Pilots find a crashed drone by its buzzer, which must stay in place and be heard. It goes under a rear corner of the deck, and this part holds it there.

Datum: an M2 hole in the deck, on the underside, z up, mm. An M2 screw that also holds something above comes down through it and ends at z = −13. At (4.6, 10.2) an aerial comes through the deck, with a collar 3 wide and 0.8 high under it; its coax, 1.1 thick, must turn away below the collar. The deck's corner covers little more than these two points, so the buzzer belongs close beneath the aerial.

Buzzer: 9 in diameter, 5.5 high, 0.7 g, two thin leads from its top, sound from its bottom face. Flight loads on it are under 0.1 N; crashes shake it harder. Make 300 a year.

The buzzer has to sit almost under the aerial, yet leave its coax room to bend. So a post 6 mm long drops the cup below the deck, and the coax and the buzzer's leads turn away in that gap.

The part is powder printed in PA12: it is small, oddly shaped, and hardly loaded. From the post an arm 3.5 mm deep leads to a cup centred at (6.1, 7.5). The cup's bore is 9.4 mm wide and 5.5 mm deep, so the buzzer drops in from above and ends level with the rim. It stands on a 1.2 mm floor with a 6 mm hole for the sound. A dab of silicone stops it from rattling or leaving in a crash.

The screw passes the post and the arm through a 2.5 mm hole. They end at z = −9.5, which leaves 3.5 mm of thread for a lock nut, so the holder needs no screw of its own.

The part in OpenSCAD (millimetres):

```openscad
// Buzzer holder.

$fn = 96;
eps = 0.01;

M2_PRINTED = 2.5;
PRINT_GAP = 0.4;  // across a seat in a printed holder
AERIAL_SCREW = [21.6, 110];
AERIAL_HOLDER_R = 3;
BUZZER_AT = [-15.5, 117.5];
BUZZER_D = 9;
BUZZER_H = 5.5;
BUZZER_DROP = 6;
BUZZER_GRIP = 3.5;
HOLDER_WALL = 1.2;

cup = [BUZZER_AT[0] + AERIAL_SCREW[0], BUZZER_AT[1] - AERIAL_SCREW[1]];

module holder() {
    difference() {
        union() {
            translate([0, 0, -BUZZER_DROP - BUZZER_GRIP])
                linear_extrude(BUZZER_GRIP)
                    hull() {
                        circle(AERIAL_HOLDER_R + 0.3);
                        translate(cup) circle(BUZZER_D / 2 + HOLDER_WALL);
                    }
            translate([0, 0, -BUZZER_DROP - eps])
                cylinder(r = AERIAL_HOLDER_R, h = BUZZER_DROP + eps);
            translate([cup[0], cup[1], -BUZZER_DROP - BUZZER_H - HOLDER_WALL])
                cylinder(r = BUZZER_D / 2 + HOLDER_WALL - 0.1, h = BUZZER_H + HOLDER_WALL);
        }

        // the buzzer stands on its floor
        translate([cup[0], cup[1], -BUZZER_DROP - BUZZER_H]) {
            cylinder(d = BUZZER_D + PRINT_GAP, h = BUZZER_H + eps);
            translate([0, 0, -HOLDER_WALL - eps])
                cylinder(r = BUZZER_D / 2 - 1.5, h = HOLDER_WALL + 2 * eps);
        }

        translate([0, 0, -BUZZER_DROP - BUZZER_GRIP - eps])
            cylinder(d = M2_PRINTED, h = BUZZER_DROP + BUZZER_GRIP + 2 * eps);
    }
}

holder();
```
